Needed: the fork that hangs below a robot's upper-arm twist drive and holds its elbow drive. Datum: elbow axis, x outward, y rearward, z up, in mm.

- Twist drive above: output face at z 43, 33 across; four M4 screws on a 24 circle at 45°, two 4 mm dowels at y ±12, standing out 4.
- Elbow drive: mounting face x 31, a drum 68 long toward −x, 56 across for the first 37.5 and 50 beyond, slid in from that side; six M3 screws on a 48.5 circle, two of them at z 0. Its 33 mm output passes outward to x 38.
- A pivot hub, 56.38 across, is pressed in round the drum's far end, x −33.1 to −37.
- The drive's plug and cables need room out to radius 30, at 30° above horizontal, at the front of both arms: seen from outside, to the left on one arm and to the right on the other.
- The forearm turns 0 to 100° outside x 38 and −41.5; its parts below come within 44 of the axis. The inside of its cover passes behind at y 39.5, and slopes in at 47° to y 36.2 at x −37. In front it slopes in alike, but has a window between x ±39 from z −54 up, with lower corners of 30 mm radius.
- Peak torque of either drive: 24.5 N m.

Ten a year, one design for both arms.

Both drives need square, accurate seats in one piece, so the yoke is milled from a solid block of 7075-T6. Welding or bolting three plates would put joints between the two axes.

Two cheeks, 6 mm thick, stand 62 mm apart. The outer one lies between the drive's face and the turning forearm, with 1 mm of running gap. It has a 35 mm hole for the output, and countersinks for the mounting screws. The inner cheek is bored to 56.3 mm: the drum slides through with 0.15 mm all round, and the hub then grips by 0.08 mm and closes the ring.

Two notches widen that bore to radius 30.5, one for each arm's cable side. The cheeks are round with a 33 mm radius up to 12° above horizontal and run straight from there to the web, so 3.7 mm stays outside the notches. The forearm's parts below clear by 11 mm, but the sloping wall of its cover passes the inner cheek's round edge by only 2.2 mm, and at full bend a corner of the cover's window comes within 1.0 mm of that cheek's upper front corner.

The web on top is 7 mm thick, enough for countersunk M4 heads. The dowels take the twist: 24.5 N m / 24 mm = 1.0 kN each, or 64 MPa on the metal.

The part in CadQuery (millimetres):

```python
"""Elbow yoke."""

import math
import cadquery as cq

CLEARANCE = {3: 3.4, 4: 4.5}
SUNK_HEAD = 2.24  # ISO 10642 head, in diameters
SLIP = 0.02  # play of a dowel or spigot in the piece that it locates

# Size 14 drive
OUTSIDE, MOUNT, OUTPUT = 56, 48.5, 24
BEARING_OUTSIDE = 41

# Elbow yoke
INNER, OUTER, RADIUS, DECK, TOP = 31, 37, 33, 36, 43
WALL = OUTER - INNER
CORNER_Y, CORNER_R = 22, 3

# in the yoke's inner cheek: the drive's plug and cables pass it
NOTCH_D, NOTCH_REACH, NOTCH_TURN = 12, 30.5, 120

# Outline: a large round below, tangent to two small rounds at the top
corner_z = TOP - CORNER_R
normal = math.atan2(corner_z, CORNER_Y) - math.acos((RADIUS - CORNER_R) / math.hypot(CORNER_Y, corner_z))
c, s = math.cos(normal), math.sin(normal)
yoke = (
    cq.Workplane("YZ")
    .moveTo(RADIUS * c, RADIUS * s)
    .lineTo(CORNER_Y + CORNER_R * c, corner_z + CORNER_R * s)
    .tangentArcPoint((CORNER_Y, TOP), relative=False)
    .lineTo(-CORNER_Y, TOP)
    .tangentArcPoint((-CORNER_Y - CORNER_R * c, corner_z + CORNER_R * s), relative=False)
    .lineTo(-RADIUS * c, RADIUS * s)
    .threePointArc((0, -RADIUS), (RADIUS * c, RADIUS * s))
    .close()
    .extrude(OUTER, both=True)
)

# Room between the cheeks
room = (
    cq.Workplane("XY", origin=(0, 0, -50))
    .box(2 * INNER, 80, DECK + 50, centered=(True, True, False))
    .edges("|Y and >Z")
    .fillet(3)
)
yoke = yoke.cut(room)

# Inner cheek: opening for the drive, with the lead notches
yoke = yoke.cut(cq.Workplane("YZ", origin=(-OUTER, 0, 0)).circle((OUTSIDE + 0.3) / 2).extrude(WALL))
notch_radius = NOTCH_REACH - NOTCH_D / 2
notch_y = notch_radius * math.sin(math.radians(NOTCH_TURN))
notch_z = -notch_radius * math.cos(math.radians(NOTCH_TURN))
yoke = yoke.cut(
    cq.Workplane("YZ", origin=(-OUTER, 0, 0))
    .pushPoints([(-notch_y, notch_z), (notch_y, notch_z)])
    .circle(NOTCH_D / 2)
    .extrude(WALL)
)

# Outer cheek: the bore and the screw holes that carry the elbow drive
yoke = yoke.cut(cq.Workplane("YZ", origin=(INNER, 0, 0)).circle((BEARING_OUTSIDE - 6) / 2).extrude(WALL))
yoke = (
    yoke.copyWorkplane(cq.Workplane("YZ", origin=(OUTER, 0, 0)))
    .polarArray(MOUNT / 2, 0, 360, 6)
    .cskHole(CLEARANCE[3], SUNK_HEAD * 3, 90, depth=WALL)
)

# Deck: screws from below and dowels for the twist drive's output
yoke = (
    yoke.copyWorkplane(cq.Workplane("YX", origin=(0, 0, DECK)))
    .polarArray(OUTPUT / 2, 45, 360, 4)
    .cskHole(CLEARANCE[4], SUNK_HEAD * 4, 90, depth=TOP - DECK)
)
yoke = yoke.cut(
    cq.Workplane("XY", origin=(0, 0, DECK))
    .pushPoints([(0, OUTPUT / 2), (0, -OUTPUT / 2)])
    .circle((4 + SLIP) / 2)
    .extrude(TOP - DECK)
)

result = yoke
```
